This part joins a sloping hoop leg to a vertical upright on a hoistable cylinder truck. Both are round steel tubes, 25.4 mm in diameter, with their centre lines in one vertical plane.

Take the upright's front face as datum, 1,398 mm above the ground. The leg comes down towards the upright at 36 degrees from vertical. The centre of its square-cut end lies 25.8 mm in front of the datum and 55.1 mm below it.

When the truck hangs, the top of the leg is pulled straight up with 400 N, at a point 147.5 mm in front of the leg's end. Keep a factor of 3 on yield. The upright is free for fixing from 900 to 1,450 mm above the ground, apart from a handle on its back. The truck is used indoors and in yards. Two per truck, 1,000 a year.

The leg arrives with a moment of 400 × 147.5 = 59 N·m, which has to spread into the upright over a good length. A flat triangle in the plane of the two tubes does that: its long side lies 160 mm along the upright.

It is laser cut from 6 mm S235, tumbled, welded to both tubes and powder coated with the frame. The upper edge is square to the leg, so the leg drops straight into a notch 30 mm deep. The notch is 25.9 mm wide, 0.5 mm over the tube, for an easy fit before welding.

The web under the leg, beside the notch, is 29 mm wide. If it took the whole moment alone, it would see 59,000 / 841 mm³ = 70 MPa, a factor of 3.3. The nose is rounded to 12 mm, and the two sharp ends are cut blunt by 1.5 mm.

The part in CadQuery (millimetres):

```python
"""Gusset. A right triangle on the upright, notched for the forward hoop's leg."""

from math import cos, radians, sin
import cadquery as cq

LIFT_PLATE = 6
FIT = 0.5  # of the tube in its laser-cut notch, before welding
TUBE_D = 25.4
TUBE_R = TUBE_D / 2
HOOP_Z = 1546
FORWARD_X, FORWARD_LEAN, FORWARD_LEG = 186, 36, 251
GUSSET_TOP, GUSSET_H, GUSSET_TIP, GUSSET_R = 1398, 160, 1.5, 12


def polar(radius, angle):
    return cq.Vector(radius * cos(radians(angle)), radius * sin(radians(angle)))


top, foot = cq.Vector(GUSSET_TIP, 0), cq.Vector(GUSSET_TIP, -GUSSET_H)
nose = top + polar(GUSSET_H * sin(radians(FORWARD_LEAN)), -FORWARD_LEAN)

leg = (
    cq.Workplane("XY", origin=(FORWARD_X - TUBE_R, HOOP_Z - GUSSET_TOP, 0))
    .transformed(rotate=(0, 0, -FORWARD_LEAN))
    .rect(TUBE_D + FIT, 2 * FORWARD_LEG)
    .extrude(LIFT_PLATE, both=True)
)
gusset = (
    cq.Workplane("XY")
    .polyline([(0, 0), (0, -GUSSET_H), foot.toTuple()[:2], nose.toTuple()[:2], top.toTuple()[:2]])
    .close()
    .extrude(LIFT_PLATE / 2, both=True)
    .edges("|Z").edges(">X")
    .fillet(GUSSET_R)
    .cut(leg)
)

result = gusset
```
